Needed 300 times a year, this lever turns with a vehicle's vertical steering pin and takes the pull of its return spring: up to 620 N, at a post 70 mm from the pin's axis and 44 above the lever's top, with up to 31 N m about the pin. The pin ends in a 19 mm square, its corners rounded to 24 across, which reaches 11.5 above the lever's underside, with flats along the vehicle; with the wheels straight the lever points to the rear and 38° to the right. From that direction, a fixed 20 mm stop pin stands 78.2° round at radius 80 and must be met after 60°. On the other side a rubber buffer acts at radius 80, and an inductive sensor, 2 below the lever, is centred 40.2° round at radius 85 and must be half covered after 30°.

Stop and sensor both fix the lever's edge. The stop gives 80 sin 18.2° − 10 = 15 from the centreline, and the sensor 85 sin 10.2° = 15, so the lever is 30 wide with parallel sides. It ends in a half round at 100, past the sensor's centre.

The spring pulls well above the plate, so it bends it out of its plane. At 12 mm thick, even across the square hole, where 17.6 of the width is left, this is at most 620 x 50/(17.6 x 12²/6) = 73 MPa. S355 leaves a good reserve for knocks against the stop.

The shape is flat, so it is laser cut in one pass, including the square hole. This is 19.2 across, 0.1 clear on each side, with corners of radius 2, and is turned by 38° so that the lever points the right way with the wheels straight. A disc 42 across surrounds it and leaves at least 8 of steel outside the corners.

The model, in FreeCAD:

```python
"""Steering lever."""

import FreeCAD as App
import Part
from FreeCAD import Vector

LEVER_T = 12
LEVER_W = 30
LEVER_L = 85
LEVER_SQUARE = 19
SPRING_BEARING = -57  # from the pin to the spring's fixed end, in degrees to the right of straight back
SPRING_DEAD = 95  # only wheels turned so far to the right would point the lever at that end; they stop at 60, so the spring always turns them the same way
LEVER_TURN = SPRING_DEAD + SPRING_BEARING

hub = Part.makeCylinder(21, LEVER_T)
arm = Part.makeBox(LEVER_L, LEVER_W, LEVER_T, Vector(-LEVER_L, -LEVER_W / 2, 0))
tip = Part.makeCylinder(LEVER_W / 2, LEVER_T, Vector(-LEVER_L, 0, 0))
piece = hub.multiFuse([arm, tip]).removeSplitter()

side = LEVER_SQUARE + 0.2
square = Part.makeBox(side, side, LEVER_T, Vector(-side / 2, -side / 2, 0))
square = square.makeFillet(2, [e for e in square.Edges if e.BoundBox.ZLength > LEVER_T / 2])
square.rotate(Vector(0, 0, 0), Vector(0, 0, 1), -LEVER_TURN)
piece = piece.cut(square)

result = piece
Part.show(result)
```
